A drone's motor mount grips the end of its arm tube between a lower saddle and this upper half. Distances run inboard from the motor's axis; heights count from the tube's axis.
- Tube: 30 mm outside, ending at 42.2 mm.
- Saddle: 47 mm wide, from 41 to 78 mm, its top face 0.5 mm below the tube's axis.
- Outboard of 41 mm the saddle runs into the mount's body, equally wide there, whose top stands 3 mm above the tube's axis; stay clear of it.
- M3 threads in the saddle at 49 and 71 mm, 20.2 mm to either side.
- The motor's bell, 76 mm in diameter, spins from 4 mm height upward; stay clear of it.
- Rotor thrust: 110 N upward on the motor's axis.
- The tube must not slip or turn. Wet, with vibration.
- 1,800 a year.

Thrust tips the mount about the tube's end, and this half, resting on the tube, holds up the mount's inboard end by its screws: 110 × 42.2 / (71 − 42.2) = 161 N, or 80 N per screw. That is small, so the section follows from clamping: an arch 2.5 mm thick over a 30.05 mm bore, with flat ears 5 mm thick under the screw heads.

The lower face lies 0.5 mm above the tube's axis. With the saddle 0.5 mm below, a 1 mm gap stays open and the screws squeeze the tube before the halves can meet.

The section is the same along its whole length, so it is extruded in 6061-T6, sawn to 36.5 mm and drilled in a jig with four 3.4 mm holes. At 1,800 a year that saves milling each arch. The outboard end stops at 41.5 mm, 0.5 mm short of the mount's body and 3.5 mm clear of the bell.

The model, in build123d:

```python
"""Mount cap."""

from functools import cache
from build123d import *

M3_CLEAR = 3.4
CLAMP_BORE, SPLIT = 30.05, 0.5
TUBE_END = -41
NECK_END = -78
NECK_HALF = 23.5
NECK_R = 17
NECK_EAR = 5.5
NECK_SCREWS = [(x, y) for x in (-71, -49) for y in (-20.2, 20.2)]
Y = Vector(0, 1, 0)


def holes(d, spots, z, depth):
    """Upright holes from height z; a negative depth goes down."""
    add([Solid.make_cylinder(d / 2, abs(depth), Plane((x, y, min(z, z + depth)))) for x, y in spots], mode=Mode.SUBTRACT)


def raised(sketch, start, end, plane=Plane.XY, mode=Mode.ADD):
    extrude(plane.offset(start) * sketch, end - start, dir=plane.z_dir, mode=mode)


def cap_section(radius, half, ear, blend):
    with BuildSketch() as section:
        Circle(radius)
        Rectangle(2 * half, 2 * ear)
        fillet([v for v in section.vertices() if abs(v.Y - ear) < 0.01 and abs(v.X) < radius], blend)
        Circle(CLAMP_BORE / 2, mode=Mode.SUBTRACT)
        split(bisect_by=Plane((0, SPLIT, 0), z_dir=Y))
    return section.sketch


MOUNT_CAP = (NECK_END, TUBE_END - 0.5)


@cache
def make_mount_cap():
    with BuildPart() as cap:
        raised(cap_section(NECK_R + 0.5, NECK_HALF, NECK_EAR, 0.8), *MOUNT_CAP, Plane.YZ)
        holes(M3_CLEAR, NECK_SCREWS, 0, NECK_EAR)
    return cap.part


result = make_mount_cap()
```
